We need the middle lever of a three-lever toggle that props a 600 A breaker's contacts shut, 400 a year, for indoor switchgear. It turns on two 8 mm pins 34 mm apart, in pressed PTFE-lined bushes 8 x 10 x 8, and works between outer links that leave 8.4 for it. A fault squeezes it between the pins with about 10 kN; when the breaker trips while it is being closed, the toggle folds and overshoots until a fixed-axis hub of 12 mm diameter lies above the lever, its centre about 15 along from the latch-side pin and 8 above the line through both pins.

The hub rules out a straight bar. With 16 mm eyes, a bar of full height would rise 8 above the pins' line, but the hub's underside comes down to about 2. I keep the back between the eyes only 1 above that line, which leaves about 1, and let the material run down to 8 below it.

That puts the 9 x 8 waist 3.5 off the line of thrust. At 10 kN it has 139 MPa of plain compression and 35 N m / 108 mm³ = 324 MPa of bending, so about 460 MPa at its upper edge. S355 would yield, and annealed 42CrMo4 might too, so the link is 42CrMo4 quenched and tempered to a tensile strength of 900 to 1000 MPa. It then yields at 650 MPa or more, 1.4 times the load's 460; any harder, and the zinc plating could leave it brittle with hydrogen.

It is 8 thick to back the bushes over their full length. They see 10 kN / (8 x 8) = 156 MPa; half the width would double that. The eyes leave 3 mm round each bush. The outline is laser cut, which leaves a hard, brittle edge, so the link is quenched and tempered only after that. Then the bores are drilled and reamed, and the link is zinc plated.

CAD program (build123d, mm):

```python
"""Middle link."""

import math
from build123d import *

TOGGLE_L = 34
MIDDLE_LINK_T = 8
TOGGLE_BUSH = (8, 10, 8)
CUT = Mode.SUBTRACT


def outline(*points):
    """A polygon; a third number rounds that corner."""
    with BuildSketch() as sketch:
        corners = [p[:2] for p in points]
        clockwise = sum(a[0] * b[1] - a[1] * b[0] for a, b in zip(corners, corners[1:] + corners[:1])) < 0
        Polygon(*(corners[::-1] if clockwise else corners), align=None)
        for u, v, radius in (p for p in points if len(p) == 3):
            fillet(sketch.vertices().sort_by_distance((u, v, 0))[0], radius)
    return sketch.sketch


def rect(u0, u1, v0, v1, radius=0):
    return outline(*[(u, v, radius) if radius else (u, v) for u, v in ((u0, v0), (u1, v0), (u1, v1), (u0, v1))])


def discs(diameter, *centres):
    with BuildSketch() as sketch:
        with Locations(*(centres or [(0, 0)])):
            Circle(diameter / 2)
    return sketch.sketch


PLANES = {"x": Plane.YZ, "y": Plane.XZ, "z": Plane.XY}
X, Y, Z = Vector(1, 0, 0), Vector(0, 1, 0), Vector(0, 0, 1)
WAYS = {"x": X, "y": Y, "z": Z}


def pad(sketch, axis, start, end, mode=Mode.ADD, draft=0):
    """Extrudes a sketch along an axis; it lies in (y, z), (x, z) or (x, y). Draft narrows it toward the end."""
    plane = Plane(WAYS[axis] * start, PLANES[axis].x_dir, PLANES[axis].z_dir)
    faces = (plane * sketch).faces()
    way = WAYS[axis] * math.copysign(1, end - start)
    extrude([f if f.normal_at().dot(way) > 0 else -f for f in faces], abs(end - start), dir=way, taper=draft, mode=mode)


def holes(diameter, centres, axis, start=-600, end=600, draft=0):
    pad(discs(diameter, *centres), axis, start, end, CUT, draft)


eyes = [(0, 0), (TOGGLE_L, 0)]
with BuildPart() as part:  # second toggle lever
    pad(discs(16, *eyes), "y", -MIDDLE_LINK_T / 2, MIDDLE_LINK_T / 2)
    pad(rect(0, TOGGLE_L, -8, 1), "y", -MIDDLE_LINK_T / 2, MIDDLE_LINK_T / 2)  # its low back passes under the tripping hub
    holes(TOGGLE_BUSH[1], eyes, "y")

result = part.part
```
